- Closes the top of a fuse holder, clamps the link's button and forms the moving half of the upper contact and latch. Datum: the end face of the ferrule's neck, on which the button lies.
- Neck: M28 x 1.5 external thread, 12 mm long below the datum. The ferrule's wider barrel starts 15 mm below.
- Button: 19 to 25.4 mm across, 2.5 mm thick; it must be squeezed firmly.
- Fixed contact: a round dimple 3.5 mm deep with a 45° wall, 13 mm across its floor. The floor lies about 18 mm above the datum when closed.
- The contact presses down with 116 N. The cap slides into the dimple on every closing and must bear all round on its wall.
- 200 A continuously; arc gas must not escape upward.
- Crews unscrew it with a spanner for each new link.
- Outdoors for 30 years. 20,000 a year.

Everything that matters here is round: thread, button seat and contact nose. Turning from free-cutting C360 bar makes them concentric, and milling adds only the flats. Silver keeps the contact's resistance low as it weathers and rubs.

The nose is 22 mm across with a 7 mm edge radius. It touches the 45° wall on a ring about 18 mm across and stays 0.4 mm off the floor. If it reached the floor, the wall would no longer centre or latch it.

The spanner flats are 19 mm apart, just outside that ring, so they don't interrupt the contact.

The recess is 14.5 mm deep. With a 2.5 mm button in place the rim stops 3 mm short of the ferrule's barrel, so tightening always squeezes the button. The M28 thread leaves 26.4 mm inside its crests, which passes a 25.4 mm button.

Outside, the cap is 34 mm across, leaving 2.7 mm of wall at the thread relief. The top is solid, so the gas can only leave downward.

The model, in CadQuery:

```python
"""Cap, from its rim at z = 0, nose up. With the button clamped, the neck's end face (the brief's datum) is at z = 12."""

import cadquery as cq

NECK_D = 28
RELIEF_W = 3
CAP_D, CAP_L, CAP_DEPTH, CAP_CHAMFER, NOSE_D, NOSE_L, NOSE_R = 34, 19, 14.5, 2, 22, 10.5, 7
NOSE_FLATS = 19  # for a spanner

r, top = CAP_D / 2, CAP_L + NOSE_L
cap = (
    cq.Workplane("XZ")
    .moveTo(0, top)
    .lineTo(0, CAP_DEPTH)
    .lineTo(NECK_D / 2 + 0.3, CAP_DEPTH)
    .lineTo(NECK_D / 2 + 0.3, CAP_DEPTH - RELIEF_W)
    .lineTo(NECK_D / 2, CAP_DEPTH - RELIEF_W)
    .lineTo(NECK_D / 2, 0)
    .lineTo(r - 0.5, 0)
    .lineTo(r, 0.5)
    .lineTo(r, CAP_L - CAP_CHAMFER)
    .lineTo(r - CAP_CHAMFER, CAP_L)
    .lineTo(NOSE_D / 2, CAP_L)
    .lineTo(NOSE_D / 2, top - NOSE_R)
    .tangentArcPoint((NOSE_D / 2 - NOSE_R, top), relative=False)
    .close()
    .revolve(360, (0, 0, 0), (0, 1, 0))
)
flats = (
    cq.Workplane("XY", origin=(0, 0, CAP_L))
    .rarray(1, NOSE_FLATS + NOSE_D, 1, 2)
    .rect(NOSE_D, NOSE_D)
    .extrude(NOSE_L)
)

result = cap.cut(flats)
```
